A pool cleaning robot drives and climbs on two endless tracks, and the owner changes them by hand.

- Datum: the line through the two wheel axles, 270 mm apart and 70 mm above the pool's surface. Widths run outward from the back of the gear case.
- Both wheels have a rim radius of 63 mm and a groove with its floor at radius 59, from 32.5 to 38.5 on the driving wheel and to 50.5 on the other.
- The driving wheel has 30 teeth from 38.5 to 51, for a pitch of 13.5 mm at radius 64.5. They are 6.8 mm wide at the root and 4.2 at the tip. The other wheel is smooth.
- Between the wheels the frame's rim reaches 61.6 mm above and below the datum and stands out to 30, inside the track. The rest of the gear case ends at 14.5, the side cover's rim begins at 56.5.
- There is no tensioner.
- Peak pull 150 N; up to 90 N of weight on each track.
- Grip on wet tile, in chlorine and sun.
- 60,000 a year.

Without a tensioner the track must be its own spring, so it is an elastic TPU loop, moulded whole. A joined strip would have its weakest point at the joint.

It is moulded for axles 265 mm apart and stretched to 270: about 1 % longer, which pulls with an estimated 35 N in each run and should still let a hand work it off. The web is 3 mm thick and 40 mm wide. Peak pull and stretch together give (150 + 35) / 120 mm² = 1.5 N/mm².

A rib, 5 mm wide and 3.7 high, runs in the wheels' grooves and keeps the track from walking off. Beside it stand 70 teeth at 13.4 mm, which stretch to the wheel's 13.5. The driving wheel always holds about 15 of them.

Outside are 48 cross ribs, 4 mm high, that reach the 70 mm radius and tile through a film of water. The mould parts through the guide rib.

The part in build123d (millimetres):

```python
"""Track."""

import math
from build123d import *

DRAFT = 0.6
WHEEL_Y = 135
AXLE_Z = 70
WHEEL_R, TRACK_WEB, TRACK_Z, TRACK_W, TREADS = 63, 3, 15.5, 40, 48
GUIDE_W, GUIDE_H = 5, 3.7  # the track's inner rib
TRACK_TEETH = 70
TOOTH_L = 12
TRACK_MID = TRACK_Z + TRACK_W / 2
TRACK_Y = WHEEL_Y - 2.5  # moulded 1 % short, so each run pulls with about 35 N; drawn as moulded, into the wheels
OTHER_SIDE = Rot(0, 0, 180)


def lean(height, angle=DRAFT):
    return abs(height) * math.tan(math.radians(angle))


def outline(x0, x1, y0, y1, z, front=0, rear=None):
    """A level rectangle, with radii at its front and rear corners."""
    if not front:
        return Wire.make_polygon([(x0, y0, z), (x1, y0, z), (x1, y1, z), (x0, y1, z)])
    rear = rear or front
    corners = [(x1 - front, y0 + front, front, -90), (x1 - rear, y1 - rear, rear, 0), (x0 + rear, y1 - rear, rear, 90), (x0 + front, y0 + front, front, 180)]
    arcs = [Edge.make_circle(r, Plane((x, y, z)), a, a + 90) for x, y, r, a in corners]
    return Wire([e for a, b in zip(arcs[-1:] + arcs, arcs) for e in (Edge.make_line(a @ 1, b @ 0), b)])


def drive_tooth(root, root_w, tip, tip_w, z0, z1):
    """A trapezoid tooth on +x between two radii, with draft toward z1."""
    d = lean(z1 - z0)
    section = lambda less, z: Wire.make_polygon([(r, s * (w / 2 - less), z) for r, w, s in ((root, root_w, -1), (tip - math.copysign(less, tip - root), tip_w, -1), (tip - math.copysign(less, tip - root), tip_w, 1), (root, root_w, 1))])
    return Solid.make_loft([section(0, z0), section(d, z1)], ruled=True)


def along_track(count, radius, first=0):
    """Places at even steps round the track on a radius, each on its centre line with x outward."""
    places = []
    for k in range(count // 2):
        s = (k + first) * (4 * TRACK_Y + math.tau * radius) / count
        place = Pos(min(s, 2 * TRACK_Y) - TRACK_Y, 0) * Rot(0, 0, math.degrees(max(s - 2 * TRACK_Y, 0) / radius) - 90)
        places += [place, OTHER_SIDE * place]
    return places


inner, web, outer = WHEEL_R, WHEEL_R + TRACK_WEB, AXLE_Z
tread = Solid.make_loft([outline(-TRACK_W / 2 + 0.6, TRACK_W / 2 - 0.6, -2.7, 2.7, 0), outline(-TRACK_W / 2 + 1.5, TRACK_W / 2 - 3, -1.2, 1.2, outer - web + 0.5)], ruled=True)
with BuildPart() as track:
    with BuildSketch(Plane.XY.offset(TRACK_Z)):
        SlotCenterToCenter(2 * TRACK_Y, 2 * web)
        SlotCenterToCenter(2 * TRACK_Y, 2 * inner, mode=Mode.SUBTRACT)
    extrude(amount=TRACK_W)
    with BuildSketch(Plane.XY.offset(TRACK_MID)):  # guide rib
        SlotCenterToCenter(2 * TRACK_Y, 2 * inner + 2)
        SlotCenterToCenter(2 * TRACK_Y, 2 * (inner - GUIDE_H), mode=Mode.SUBTRACT)
    extrude(amount=GUIDE_W / 2, both=True)
    with Locations(*along_track(TREADS, web, 0.2)):
        add(Plane((web - 0.5, 0, TRACK_MID), (0, 0, 1), (1, 0, 0)).location * tread)
    with Locations(*along_track(TRACK_TEETH, inner + TRACK_WEB / 2)):
        add(drive_tooth(inner + 0.5, 8, inner - GUIDE_H + 0.3, 5, TRACK_MID, TRACK_MID + GUIDE_W / 2 + TOOTH_L))

result = track.part
```
